- Fixed foot of a floor-mounted robot arm; 300 a year. Datum: floor level on the turning axis, x rearward, mm.
- Floor: four M16 on a 335 square; 12 mm dowels at (−130, −170), (130, ±170).
- Reducer output: Ø160, face down at z 107. Twelve M12 enter from below in three clusters, the first toward −x: three on radius 68.5 at 16° steps, one on radius 50. Its Ø200 case turns above z 111, the turret above 160, and the turret's stop dog, at radius 186 to 208, above 147. Grease enters at (55, 0).
- Two 22 mm cable loops lie round the axis at radius 150; a tray above them takes four M5. The floor under them takes M5 for their four clamps, on radius 128, and for two earth leads, at (118, 52) and (108, 68).
- Stop slider, 35 × 50, at x 204, bottom z 114: slides 30 each way between 43 mm buffers, 45 kN. Its gib needs five M8 at x 230.5, z 146.
- Rear: connector plate at x 314, six M5; battery box at x 283, z 152, two M5 and an 18 mm hole for its lead; zero plate at (247, 38), z 152, two M3.
- Loads: 2,350 N m turning, 2,900 N m tilting; in a rare overrun 8,800 turning or 6,800 tilting.

This calls for a stiff pedestal inside a ring-shaped cable room, with a duct to the rear. That is a cored shape, so I sand-cast it in iron; low weight gains nothing at the floor.

The pedestal is a cone with walls of about 14 to 18 mm. Its hollow is open below, so the M12 screws can be driven from there through 22 mm of iron. The drum outside the cable well has 12 to 15 mm of wall.

Only four 90 mm pads touch the floor. The well's floor stays 3 mm above it, and eight 8 mm holes drain it. In an overrun, tilting puts 6,800 / (2 × 0.237) = 14.3 kN on one anchor.

The slider's track is milled 196 mm long: 50 for the slider, plus 43 of buffer and 30 of travel at each end. The Ø160 seat, the track, the feet and the rear face are milled. A drilled gallery leads grease up into the reducer. Its long drill comes in from the rear, under the track. A flat cast underside at z 100 clears the 7 mm drill by only 0.5 mm and the M8 tap by nothing, so a casting 1 mm out blocks them. That underside therefore has a cast groove along y 0, 20 mm wide and 4 mm deep, which clears the drill by 4.5 mm and the tap by 4 mm, and leaves 10 mm of iron under the track.

The part in CadQuery (millimetres):

```python
"""Base."""

import math
import cadquery as cq

DRAFT, LEAD_IN = 1.2, 0.5
EDGE_BREAK = 0.4  # the chamfer round cut faces that a hand meets
PITCH = {3: 0.5, 4: 0.7, 5: 0.8, 6: 1, 8: 1.25, 10: 1.5, 12: 1.75, 14: 2}
CLEAR = {3: 3.4, 4: 4.5, 5: 5.5, 6: 6.6, 8: 9, 10: 11, 12: 13, 14: 15.5, 16: 18}
PLUG_D, SMALL_PLUG_D = 12, 8
GREASE_PLUG = {PLUG_D: (1.5, 10), SMALL_PLUG_D: (1, 8)}  # DIN 906: pitch, length
HARNESS_D = 22
CLIP_PAIR = 13
CLIP_TAB = 11
CLIP_SCREW = HARNESS_D / 2 + CLIP_TAB
ZERO_PLATE_HOLES = 13
LONG_BUFFER_LENGTH = 43
LARGE_REDUCER = {"barrel": 200, "carrier": 160, "face": 53}
CLUSTER_R, CLUSTER_INNER_R, CLUSTER_SPREAD = 68.5, 50, 16
FOOT, FOOT_PAD, FOOT_UNDER, FOOT_TOP, ANCHOR_SQUARE = 375, 90, 10, 24, 335
BASE_DOWELS = [(-130, -170), (130, -170), (130, 170)]
DRUM_R, DRUM_TOP = 186, 157
WELL_R, WELL_UNDER, WELL_FLOOR = 171, 3, 17
PEDESTAL = [(0, 13), (115, 13), (94, 113), (0, 113)]  # as cast
PEDESTAL_ROOM = [(0, 0), (104, 0), (82, 83), (0, 83)]
PEDESTAL_TOP, PEDESTAL_UNDER = 109.5, 85
GALLERY, GALLERY_MOUTH, GALLERY_END = (0, 96), 104, 55  # J1 is greased from under its spur gears
DUCT_END, DUCT_HALF, DUCT_TOP, DUCT_ROOM_HALF, DUCT_ROOF, BOX_SEAT = 314, 120, 145, 102, 137, 152
DUCT_SCREWS = [(y, z) for y in (-110, 110) for z in (32, 80, 128)]
LOW_LEG_R = 150
BASE_CLIP_ANGLES = (57, 5)
TRAY_SEAT = 149
TRAY_SCREW_R = 162
TRAY_SCREW_ANGLES = range(15, 94, 26)
SLIDER_X = 204
SLIDER_FLOOR = 114
SLIDER_LENGTH = 50
SLIDER_TRAVEL = 30
TRACK_WIDTH, TRACK_UNDER = 36, 100
TRACK_GROOVE = (20, 4)  # width and depth; the gallery's drill and tap pass under the track in it
GIB_X = (211, 239.575)
GIB_HALF = 50
GIB_SEAT = 146
GIB_SCREWS = [(230.5, y) for y in range(-40, 41, 20)]
BASE_ZERO = (247, 38)
BASE_EARTHS = [((118, 52), 55), ((108, 68), 95)]  # screw, and the angle at which the wire leaves
BOX_X = 283
BOX_SIZE = (58, 170)
BOX_SCREWS = [(-16, 8), (16, 8)]
BOX_CABLE_WAY = (0, 8)
DISC_UNDER = 160
CENTRE = [(0, 0)]


def polar(r, angle, about=(0, 0)):
    return about[0] + r * math.cos(math.radians(angle)), about[1] + r * math.sin(math.radians(angle))


def ring(d, count, start=0.0, about=(0, 0)):
    return [polar(d / 2, start + 360 * k / count, about) for k in range(count)]


def grid(side):
    return [(i * side / 2, j * side / 2) for i, j in ((-1, -1), (1, -1), (1, 1), (-1, 1))]


def shifted(points, by):
    return [(u + by[0], v + by[1]) for u, v in points]


def clip_pair(r, angle):
    """The screws of two clamps side by side on a circle."""
    return ring(CLIP_PAIR, 2, angle + 90, polar(r, angle))


def clusters(start):
    """The twelve output screws of a large reducer."""
    spots = [(CLUSTER_R, -CLUSTER_SPREAD), (CLUSTER_R, 0), (CLUSTER_R, CLUSTER_SPREAD), (CLUSTER_INNER_R, 0)]
    return [polar(r, start + 120 * k + angle) for k in range(3) for r, angle in spots]


def rounded(length, width, r, at=CENTRE):
    return cq.Sketch().push(at).rect(length, width).reset().vertices().fillet(r)


def level(z):
    return cq.Workplane("XY", origin=(0, 0, z))


def drill(part, plane, d, depth, at=CENTRE):
    """Flat-bottomed holes, down from a workplane."""
    return part.copyWorkplane(plane).pushPoints(at).hole(d, depth)


def tap_drill(d):
    return round(d - PITCH[d] + 0.01, 1)


def tap(part, plane, d, depth, at):
    """Blind threads; the tap drill goes two pitches deeper."""
    part = drill(part, plane, d, depth, at)
    return drill(part, plane, tap_drill(d), depth + 2 * PITCH[d], at)


def rims(part, d, z):
    """The round edges of this diameter at this level."""
    return part.edges("%CIRCLE").filter(lambda e: abs(e.radius() - d / 2) < 0.01 and abs(e.Center().z - z) < 0.01)


TRAY_SCREWS = [polar(TRAY_SCREW_R, angle) for angle in TRAY_SCREW_ANGLES]
BASE_CLIPS = [p for angle in BASE_CLIP_ANGLES for p in clip_pair(LOW_LEG_R - CLIP_SCREW, angle)]


def base_skin():
    slope = math.tan(math.radians(DRAFT))

    # foot and drum
    height = DRUM_TOP - FOOT_UNDER
    drum = cq.Solid.makeCone(DRUM_R, DRUM_R - height * slope, height, cq.Vector(0, 0, FOOT_UNDER))
    skin = (
        level(FOOT_UNDER)
        .placeSketch(rounded(FOOT, FOOT, 10))
        .extrude(FOOT_TOP - FOOT_UNDER, taper=DRAFT)
        .union(cq.Workplane(obj=drum))
        .edges(cq.selectors.NearestToPointSelector((0, 0, FOOT_TOP)))
        .fillet(4)
    )

    # duct
    top_half = DUCT_HALF - (DUCT_TOP - FOOT_UNDER) * slope
    duct = (
        cq.Workplane("YZ", origin=(100, 0, 0))
        .polyline([(-DUCT_HALF, FOOT_UNDER), (DUCT_HALF, FOOT_UNDER), (top_half, DUCT_TOP), (-top_half, DUCT_TOP)])
        .close()
        .extrude(DUCT_END - 100)
        .edges("|X and >Z")
        .fillet(6)
    )

    # pads under the foot, and the underside of the well
    foot_pads = (
        cq.Workplane("YX", origin=(0, 0, FOOT_UNDER))
        .placeSketch(rounded(FOOT_PAD, FOOT_PAD, 10, grid(FOOT - FOOT_PAD)))
        .extrude(FOOT_UNDER, taper=DRAFT)
    )
    depth = FOOT_UNDER - WELL_UNDER
    well = cq.Solid.makeCone(
        WELL_R + 8 - depth * math.tan(math.radians(30)), WELL_R + 8, depth, cq.Vector(0, 0, WELL_UNDER)
    )

    # seats of the battery box and the zero plate
    zero_seat = (
        cq.Workplane("XY", origin=(BASE_ZERO[0] + 6, BASE_ZERO[1], DUCT_ROOF))
        .placeSketch(rounded(24, 28, 3))
        .extrude(BOX_SEAT - DUCT_ROOF, taper=DRAFT)
    )
    seats = (
        cq.Workplane("XY", origin=(BOX_X, 0, DUCT_ROOF))
        .placeSketch(rounded(BOX_SIZE[0] + 2, BOX_SIZE[1] + 2, 6))
        .extrude(BOX_SEAT - DUCT_ROOF, taper=DRAFT)
        .union(zero_seat)
        .faces(">Z")
        .edges()
        .chamfer(EDGE_BREAK)
    )

    # seat of the gib
    x0, x1 = SLIDER_X + 12, GIB_X[1] + 0.5
    gib_seat = (
        cq.Workplane("XY", origin=((x0 + x1) / 2, 0, DUCT_ROOF))
        .placeSketch(rounded(x1 - x0, 2 * GIB_HALF + 8, 3))
        .extrude(GIB_SEAT - DUCT_ROOF, taper=DRAFT)
    )
    return skin.union(duct).union(foot_pads).union(cq.Workplane(obj=well)).union(seats).union(gib_seat)


def base_room():
    """The cable well round the pedestal, the duct, and the hollow under the pedestal"""
    pedestal = cq.Workplane("XZ").polyline(PEDESTAL).close().revolve(360, (0, 0, 0), (0, 1, 0))
    room = level(WELL_FLOOR).circle(WELL_R).extrude(DRUM_TOP + 10 - WELL_FLOOR).cut(pedestal).edges("<Z").fillet(6)

    duct = (
        cq.Workplane("YZ", origin=(125, 0, (FOOT_TOP + DUCT_ROOF) / 2))
        .placeSketch(rounded(2 * DUCT_ROOM_HALF, DUCT_ROOF - FOOT_TOP, 8))
        .extrude(DUCT_END + 10 - 125)
    )
    x0, x1 = WELL_R + 2, GIB_X[1] + 2
    track = (
        cq.Workplane("YX", origin=((x0 + x1) / 2, 0, DUCT_TOP))
        .placeSketch(rounded(2 * DUCT_HALF, x1 - x0, 10))
        .extrude(DUCT_TOP - TRACK_UNDER, taper=DRAFT)
    )
    z0, z1 = TRACK_UNDER - 10, TRACK_UNDER + TRACK_GROOVE[1]
    groove = (
        cq.Workplane("YZ", origin=(WELL_R, 0, (z0 + z1) / 2))
        .placeSketch(rounded(TRACK_GROOVE[0], z1 - z0, 3))
        .extrude(GIB_X[1] + 4 - WELL_R)
    )
    room = room.union(duct).cut(track).union(groove)

    r0, r1 = TRAY_SCREW_R - 9, WELL_R + 12
    lug = (
        cq.Workplane("YX", origin=((r0 + r1) / 2, 0, TRAY_SEAT))
        .placeSketch(rounded(20, r1 - r0, 6))
        .extrude(14, taper=DRAFT)
    )
    for angle in TRAY_SCREW_ANGLES:
        room = room.cut(lug.rotate((0, 0, 0), (0, 0, 1), angle))

    gallery = cq.Workplane("YZ", origin=(GALLERY_END, *GALLERY)).circle(9).extrude(GALLERY_MOUTH - GALLERY_END)
    hollow = cq.Workplane("XZ").polyline(PEDESTAL_ROOM).close().revolve(360, (0, 0, 0), (0, 1, 0))
    return room.cut(gallery).union(hollow)


base = base_skin().cut(base_room()).faces(">X").edges().chamfer(EDGE_BREAK)

# track of the stop slider
track = (
    cq.Workplane("XY", origin=(SLIDER_X, 0, SLIDER_FLOOR))
    .placeSketch(rounded(TRACK_WIDTH, SLIDER_LENGTH + 2 * (LONG_BUFFER_LENGTH + SLIDER_TRAVEL), 6))
    .extrude(GIB_SEAT - SLIDER_FLOOR)
)
base = (
    base.cut(track)
    .faces(cq.selectors.NearestToPointSelector((GIB_SCREWS[0][0], 0, GIB_SEAT)))
    .edges()
    .chamfer(EDGE_BREAK)
)

# screw seats, rim of the pedestal, J1 carrier seat and output screws
carrier_seat = DISC_UNDER - LARGE_REDUCER["face"]
base = base.cut(level(PEDESTAL_UNDER - 2).circle(158 / 2).extrude(2))
base = drill(base, level(PEDESTAL[-1][1]), LARGE_REDUCER["barrel"], PEDESTAL[-1][1] - PEDESTAL_TOP)
base = drill(base, level(PEDESTAL_TOP), LARGE_REDUCER["carrier"], PEDESTAL_TOP - carrier_seat)
base = rims(base, LARGE_REDUCER["carrier"], PEDESTAL_TOP).chamfer(LEAD_IN)
base = drill(base, level(PEDESTAL_TOP), CLEAR[12], PEDESTAL_TOP - PEDESTAL_UNDER, clusters(180))

# anchor holes with their spot faces, and dowel holes
base = drill(base, level(FOOT_TOP), 32, 2, grid(ANCHOR_SQUARE))
base = drill(base, level(FOOT_TOP), CLEAR[16], FOOT_TOP, grid(ANCHOR_SQUARE))
base = drill(base, level(FOOT_TOP), 12, FOOT_TOP, BASE_DOWELS)
base = base.faces("<Z").edges().chamfer(EDGE_BREAK)

# battery box screws and lead way
base = drill(base, level(BOX_SEAT), 5, BOX_SEAT - DUCT_ROOF, shifted(BOX_SCREWS, (BOX_X, 0)))
base = drill(base, level(BOX_SEAT), 18, BOX_SEAT - DUCT_ROOF, shifted([BOX_CABLE_WAY], (BOX_X, 0)))

# gib, zero plate, connector plate and tray screws
base = tap(base, level(GIB_SEAT), 8, 23, GIB_SCREWS)
base = tap(base, level(BOX_SEAT), 3, 6, ring(ZERO_PLATE_HOLES, 2, 90, BASE_ZERO))
base = tap(base, cq.Workplane("YZ", origin=(DUCT_END, 0, 0)), 5, 11, DUCT_SCREWS)
base = tap(base, level(TRAY_SEAT), 5, 10, TRAY_SCREWS)

# J1 grease inlet and gallery
pitch, length = GREASE_PLUG[SMALL_PLUG_D]
mouth = cq.Workplane("YZ", origin=(GALLERY_MOUTH, 0, 0))
base = drill(base, level(carrier_seat), 8, carrier_seat - (GALLERY[1] - 4), [(GALLERY_END, 0)])
base = drill(base, mouth, SMALL_PLUG_D, length + 4, [GALLERY])
base = drill(base, mouth, SMALL_PLUG_D - pitch, GALLERY_MOUTH - GALLERY_END - 1, [GALLERY])

# drains of the cable well, harness clips and earth
base = drill(base, level(WELL_FLOOR), 8, WELL_FLOOR - WELL_UNDER, ring(2 * WELL_R - 30, 8, 22.5))
base = drill(base, level(WELL_FLOOR), 5, WELL_FLOOR - WELL_UNDER, BASE_CLIPS + [at for at, _ in BASE_EARTHS])

for d, z in ((CLEAR[16], FOOT_TOP - 2), (12, FOOT_TOP), (32, FOOT_TOP), (8, WELL_UNDER), (5, WELL_UNDER)):
    base = rims(base, d, z).chamfer(EDGE_BREAK)

result = base
```
